The top of a benchtop instrument's tower needs a lid that also gives a hand a hold from behind when the instrument is steadied or shifted, say 50 N. Take the tower's front face and the top plate's upper face as datum. The sheet cover's rim is 140 mm wide and ends 2.5 mm up; its rear neck wall, 2 mm thick, has its outer face 73 mm back. The top plate ends 68 mm back and has two M4 threads in that rear edge, 30 mm to each side and 5 mm down, reached through holes in the neck wall. Screw heads on the top plate stand 4 mm high. A moving hood passes 3 mm in front, so nothing may project there. Behind the neck the cover slopes away and leaves about 40 mm for fingers. It is wiped with ethanol; 300 a year.

A crowned lid with a ledge, posts and a tongue would take several welded sheet pieces, and milling it from solid wastes most of the block. At 300 a year a sand casting in A356 suits it, with draft on its walls, then milling on the seats and a powder coat.

The lid covers the tower's 140 mm width and is hollowed 7 mm from below, which clears the screw heads. Its top rises 3 mm to the middle. A ledge 132 mm wide runs on to 124 mm behind the front face, over the finger space.

Two posts stand on the top plate and set the height, 0.5 mm above the cover's rim. A tongue hangs in the 3 mm gap between top plate and neck wall. It is cast thicker, milled on both faces to 2.8 mm and masked from the coat. At 3 mm it would have no play in the gap, and a coat of some 0.08 mm on each face would bring it to 3.16 mm, too thick to go in. The 0.2 mm of play lies behind its rear face, and the screws draw the neck wall up to it. Two M4 screws through wall and tongue hold the lid from behind, so no screw shows on top.

The part in CadQuery (millimetres):

```python
"""Cap. x runs back from 6 mm before the tower's front face, z up from the lid's underside, 3 mm above the top plate's upper face."""

import cadquery as cq

DRAFT = 1
TOWER_FRONT = 6
TOWER_HALF = 70
NECK_X = 79
SHEET = 2
TOP_T = 10
CAP_BOLTS = [(-30, 5), (30, 5)]
CAP_Z, CAP_BACK, CAP_H, LEDGE_BACK, LEDGE_HALF, LEDGE_H, CROWN = 13, 82, 11.5, 130, 66, 9, 3  # CAP_Z and the bolts' height are from the top plate's underside, the other heights from the lid's
CAP_POSTS = [(40, -38), (40, 38)]
TONGUE_PLAY = 0.2  # between tongue and neck wall; the tongue is masked from the powder coat
CLEAR = {3: 3.4, 4: 4.5, 5: 5.5}


def pad(x0, x1, half, r):
    """A rounded rectangle on the underside, ready to extrude."""
    sketch = cq.Sketch().rect(x1 - x0, 2 * half).vertices().fillet(r)
    return cq.Workplane("XY", origin=((x0 + x1) / 2, 0, 0)).placeSketch(sketch)


def crowned(x0, x1, half, high, r):
    crown = (
        cq.Workplane("YZ")
        .moveTo(-half, 0)
        .lineTo(-half, high)
        .threePointArc((0, high + CROWN), (half, high))
        .lineTo(half, 0)
        .close()
        .extrude(x1)
    )
    return (
        pad(x0, x1, half, r)
        .extrude(high + CROWN + 1, taper=DRAFT + 0.2)
        .intersect(crown)
        .faces(">Z")
        .edges()
        .fillet(1.5)
    )


def pocket(x0, x1, half, r, depth, taper):
    """A drafted hollow with a rounded roof."""
    return pad(x0, x1, half, r).extrude(depth, taper=taper).faces(">Z").edges().fillet(2.5)


def cap_casting():
    """As cast, with stock on its two posts and on the tongue that goes between top plate and shroud."""
    posts = (
        cq.Workplane("XY", origin=(0, 0, TOP_T - CAP_Z - 1.5))
        .pushPoints(CAP_POSTS)
        .circle(8 / 2)
        .extrude(12, taper=-(DRAFT + 0.2))
    )
    tongue = pad(NECK_X - 6.5, NECK_X - 0.5, 42, 2).extrude(-CAP_Z, taper=1.5)
    return (
        crowned(TOWER_FRONT, CAP_BACK, TOWER_HALF, CAP_H, 4)
        .union(crowned(CAP_BACK - 10, LEDGE_BACK, LEDGE_HALF, LEDGE_H, 5))
        .cut(pocket(TOWER_FRONT + 4, NECK_X - 7, TOWER_HALF - 5, 6, 7, 20))
        .cut(pocket(CAP_BACK + 4, LEDGE_BACK - 8, LEDGE_HALF - 9, 8, 5, 35))
        .union(posts)
        .union(tongue)
    )


# Stock machined off the tongue's two sides and the posts' ends
tongue_front = cq.Workplane("XY", origin=(NECK_X - 7, 0, -CAP_Z)).box(2, 86, CAP_Z, centered=(False, True, False))
tongue_back = cq.Workplane("XY", origin=(NECK_X - SHEET - TONGUE_PLAY, 0, -CAP_Z)).box(SHEET + TONGUE_PLAY, 86, CAP_Z, centered=(False, True, False))
post_ends = cq.Workplane("XY", origin=(0, 0, -CAP_Z)).pushPoints(CAP_POSTS).circle(12 / 2).extrude(TOP_T)

bolt_holes = (
    cq.Workplane("YZ", origin=(NECK_X - SHEET, 0, -CAP_Z))
    .pushPoints(CAP_BOLTS)
    .circle(CLEAR[4] / 2)
    .extrude(-3)
)

result = cap_casting().cut(tongue_front).cut(tongue_back).cut(post_ends).cut(bolt_holes)
```
